- Sweeps dirt from beside a suction inlet into the inlet's lane, under a pool robot that runs both forward and backward at about 0.3 m/s.
- Datum: the tray's flat underside; x along the travel from the inlet's middle, y outward, z down. The inlet's outer wall is at y = -4.
- The pool floor is at z = 14.
- Dirt between y = 0 and y = 22 must be moved toward y = 0, whichever way the robot runs.
- Three spacers, 6 mm across and 2.4 mm high, stand at (0, 9), (-12, 18) and (12, 18). Each takes a screw with a 9 mm washer.
- The robot's thrust is only about 3 N, so drag must stay small.
- Chlorinated water, sand.
- Yearly need: 80,000.

Travel in both directions calls for a symmetric shape, so the blades stand in a V with its tip toward the inlet. The arms lie at 36° to the travel, and the leading one always slides dirt inward.

Each arm has seven separate blades, 4 mm long and 1.1 mm thick at the root, at a pitch of 5.4 mm. They reach z = 14.5, only 0.5 mm past the floor, which bends their tips about 3 mm aside. Over a free length of 11.5 mm in soft TPE that costs little thrust, and the 1.4 mm gaps let water through.

The base is a 3 mm plate that fills the V. Its 6.2 mm holes pass over the spacers, and the washers squeeze it from 3 to 2.4 mm, a fifth, so it sits tight without being crushed. Plate and blades come out of a two-plate injection mould in one shot, the blades tapering toward their tips for draft.

The part in CadQuery (millimetres):

```python
"""Brush."""

import math
import cadquery as cq

floor_z = 14
brush_arm = 38
brush_angle = 36
brush_t = 3
brush_screws = [(0, 9), (-12, 18), (12, 18)]
brush_blades, brush_pitch, brush_blade, brush_press = 7, 5.4, (4, 1.1), 0.5  # on each arm; they reach brush_press past the pool floor, which bends them
brush_spacer_d = 6


def slope(degrees):
    return math.tan(math.radians(degrees))


def block(length, width, z0, z1, draft=1.0):
    """A block of these sizes at z0, that narrows toward z1."""
    less = abs(z1 - z0) * slope(draft)
    return (
        cq.Workplane("XY", origin=(0, 0, z0))
        .rect(length, width)
        .workplane(offset=z1 - z0)
        .rect(length - 2 * less, width - 2 * less)
        .loft(ruled=True)
    )


reach = (brush_arm + 4) * math.cos(math.radians(brush_angle))
rise = brush_arm * math.sin(math.radians(brush_angle))
plate = (
    cq.Sketch()
    .polygon([
        (0, -3),
        (reach, reach * slope(brush_angle) - 3),
        (reach, rise + 3),
        (-reach, rise + 3),
        (-reach, reach * slope(brush_angle) - 3),
        (0, -3),
    ])
    .vertices()
    .fillet(1.5)
)
brush = cq.Workplane("XY").placeSketch(plate).extrude(brush_t, taper=2)

blade = block(*brush_blade, brush_t - 0.5, floor_z + brush_press)
for angle in (brush_angle, 180 - brush_angle):
    for k in range(brush_blades):
        x = brush_arm - brush_blade[0] / 2 - k * brush_pitch
        brush = brush.union(blade.translate((x, 0, 0)).rotate((0, 0, 0), (0, 0, 1), angle))

holes = cq.Workplane("XY").pushPoints(brush_screws).circle(brush_spacer_d / 2 + 0.1).extrude(brush_t + 1, both=True)
brush = brush.cut(holes)

result = brush
```
